- Covers the bearing housing on the right side of a drone's camera gimbal, keeping dust and fingers out.
- Datum: pitch axis, on the housing's flat outer face.
- The housing is 24 mm round. An arm runs aft from it to 25.4 mm behind the axis, between axis height and 11.9 mm above.
- The round pocket inside the face is 21 mm across and 1.5 mm deep, narrowing slightly inward. Two islands stand in it: one 10 mm across on the axis, 0.8 mm below the face, and one 4.8 mm across, flush with the face, 7 mm out, up and aft at 45 degrees. An open groove, as deep as the pocket, runs aft from it along the arm to 23.9 mm behind the axis, between 2.5 and 8.5 mm above axis height. It must be covered too.
- A bearing's flange lies on the middle island, flush with the housing's face. Its inner ring, up to 4.4 mm across, turns and must not be touched.
- No load but handling. Outdoors, in view.
- 3,000 a year.

Nothing loads this cover, so it is a thin PC-ABS moulding that can be bonded on. Its outline is the housing's 24 mm circle joined to the arm, so the edges line up all round.

It is 1.2 mm thick. The rim leans in by 8 degrees, which frees it from the mould and softens the edge.

Glue alone would let it slide while it sets. Three 2 mm pegs reach 1 mm into the pocket, on an 18.6 mm circle. Their outer sides lie at 10.3 mm radius against the pocket's 10.5, so they centre the cap. One points straight up and the others follow at 120 degrees, which keeps all three more than 3 mm from both islands. In a round pocket they don't stop the cap from turning, so a jig must hold its arm in line with the housing's until the glue sets.

The inside face lies on the bearing's outer ring. A recess 5.6 mm across and 0.2 mm deep keeps it off the turning inner ring.

CAD program (CadQuery, mm):

```python
"""Right pitch cap, drawn where it sits on the drone: the brief's datum is at (-33.9, -138, 31.3). Outward is -x, aft is +y and up is +z."""

import cadquery as cq

PITCH_Y = -138
GIMBAL_Z = 31.3
YOKE_OUT_X = 33.9
HOUSING_D = 24
YOKE_TOP_Z = 43.3
CAP_T = 1.2
YOKE_KNEE_Y = -112.6

# local x is up, local y is aft and the normal is outward
outward = cq.Workplane("ZY", origin=(-YOKE_OUT_X, PITCH_Y, GIMBAL_Z))

disc = outward.circle(HOUSING_D / 2).extrude(CAP_T, taper=8)
arm = outward.rect(YOKE_TOP_Z - 0.1 - GIMBAL_Z, YOKE_KNEE_Y - PITCH_Y, centered=False).extrude(CAP_T, taper=8)

# pilots in the housing
pilots = (
    cq.Workplane("YZ", origin=(-YOKE_OUT_X - 0.5, PITCH_Y, GIMBAL_Z))
    .polarArray((HOUSING_D - 5.4) / 2, 90, 360, 3)
    .circle(1)
    .extrude(1.5)
)

# clears the idler bearing's inner ring
recess = outward.circle(5.6 / 2).extrude(0.2)

result = disc.union(arm).union(pilots).cut(recess)
```
